A robot carriage surrounds an overhead beam. Below and on two sides it is closed; this part closes it on top.

Needed:
- It rests on the top faces of a front wall and a back plate, which are level. From the arm's axis, their M6 threads are 117.5 mm to the front and 49 mm to the back, in each case 86 mm to the left and right.
- An arm that reaches out tilts the carriage with 150 Nm. The walls are 192 mm high, so the part must pass about 0.8 kN between them.
- A cable tray is fixed 16 mm above those faces, from the front to 2 mm behind the axis. The carriage runs beneath it, and the rail may sag 3 mm. Two screw heads hang 2.2 mm below the tray, 83 mm in front of the axis, and the carriage passes under them too.
- A cable bracket stands on top, held by two M5 screws 28 mm behind the axis and 20 mm apart.
- Greasy air. 100 a year.

The tray limits the height. A 10 mm plate leaves 6 mm under it, and 3.8 mm under its two screw heads, provided nothing stands up, so the M6 heads are sunk 6.5 mm into counterbores. That leaves 3.5 mm of metal under each head.

It is milled from 6061 plate, 196 x 184 mm, and reaches over both walls. The 0.8 kN pass through two side bars, each 33 x 10 mm, at little more than 1 MPa. The middle does no work there, so a window of 130 x 84 mm takes it out and saves about 0.3 kg of moving mass.

Behind the window the plate stays whole. There it has the two M5 threads for the cable bracket, behind the tray's edge, where the bracket can rise freely. With 10 mm of thread, aluminium holds these screws well.

The part in FreeCAD (millimetres):

```python
"""Strap. Closes the carriage over the rail."""

import FreeCAD as App
import Part
from FreeCAD import Vector

RAIL_SIDE = 100
RAIL_Y = 200
RAIL_BACK = RAIL_Y + RAIL_SIDE / 2
BLOCK_HEIGHT = 30
SEAT_THICK = 7
BED_THICK = 2
SEAT_FACE = RAIL_BACK + BED_THICK + SEAT_THICK
ARM_Y = 250
SADDLE_HALF = 128
FRONT_WIDTH = 200
FRONT_THICK = 21
BACK_Y = SEAT_FACE + BLOCK_HEIGHT - ARM_Y
BACK_THICK = 20
BACK_MID = BACK_Y + BACK_THICK / 2
STRAP_THICK = 10
STRAP_SCREWS = [(x, y) for y in (FRONT_THICK / 2 - SADDLE_HALF, BACK_MID) for x in (-86, 86)]
CHAIN_SCREWS = [(-10, 28), (10, 28)]
CLEAR = {2.5: 2.9, 3: 3.4, 4: 4.5, 5: 5.5, 6: 6.6, 8: 9, 10: 11}
COUNTERBORE = {3: 6.2, 4: 7.8, 5: 9.5, 6: 10.8, 8: 14}


def hole(shape, d, z0, z1, at):
    for x, y in at:
        shape = shape.cut(Part.makeCylinder(d / 2, z1 - z0, Vector(x, y, z0)))
    return shape


def counterbored(shape, size, mouth, bearing, end, at):
    shape = hole(shape, CLEAR[size], end, mouth, at)
    return hole(shape, COUNTERBORE[size], bearing, mouth, at)


def oblong(width, height, r, y, length):
    """A block with rounded upright edges, centred on (0, y)."""
    block = Part.makeBox(width, height, length, Vector(-width / 2, y - height / 2, 0))
    upright = [e for e in block.Edges if e.BoundBox.ZLength > length / 2]
    return block.makeFillet(r, upright)


near, far = -SADDLE_HALF + 3, BACK_Y + BACK_THICK
part = oblong(FRONT_WIDTH - 4, far - near, 4, (near + far) / 2, STRAP_THICK)
part = part.cut(oblong(130, 84, 12, -58, STRAP_THICK))
part = counterbored(part, 6, STRAP_THICK, 3.5, 0, STRAP_SCREWS)
part = hole(part, 5, 0, STRAP_THICK, CHAIN_SCREWS)

result = part
Part.show(result)
```
